Six of these rollers squeeze eight silicone tubes in a dispensing pump. I need the single roller.

It runs between two discs whose faces are 70 mm apart. In each disc is a dry polymer bush with a bore of 3.02 mm and an overall length of 5 mm; its flange stands 0.75 mm in from the disc's face. The roller axes lie on a radius of 9.8 mm round a 7.94 mm shaft, so at a diameter of 9.8 mm it would touch the next roller.

The tubes lie 9 mm apart, centred on the roller. Each presses on it with up to 2.6 N, 21 N in all, and must be squeezed alike. The rotor turns at up to 300 rpm. The surface has to be smooth, since the tubes rub on it, and stand drips of reagent. 1,800 a year.

Bright stainless bar of 6.35 mm already has the smooth, straight surface that the tubes need. The body keeps it, and only a journal is turned on each end.

Between the bush flanges there are 70 - 1.5 = 68.5 mm. The body is 68.3 mm long, which leaves 0.2 mm of end float. The journals are 2.97 mm across, 0.05 mm under the bore, and 5 mm long to use the whole bush. Edges are chamfered by 0.3 mm, so that they neither cut a tube nor scrape a bush.

Stiffness decides whether the middle tubes are squeezed like the outer ones. Under 21 N the roller bends by less than 0.01 mm, which is nothing against a tube wall. A journal carries 10.4 N, about 2.6 mm from its shoulder, which gives 11 MPa. On the bush that is only 0.7 MPa, light enough to run dry.

CAD program (CadQuery, mm):

```python
"""Roller."""

import cadquery as cq

roller_d = 6.35
roller_l = 70
journal = (3, 5)
bush_flange = (7.5, 0.75)

half, d, length = roller_l / 2 - bush_flange[1] - 0.1, journal[0] - 0.03, journal[1]
end = [
    (roller_d / 2, half - 0.3),
    (roller_d / 2 - 0.3, half),
    (d / 2, half),
    (d / 2, half + length - 0.3),
    (d / 2 - 0.3, half + length),
    (0, half + length),
]

result = (
    cq.Workplane("XZ")
    .polyline(end + [(r, -z) for r, z in end[::-1]])
    .close()
    .revolve(360, (0, 0, 0), (0, 1, 0))
)
```
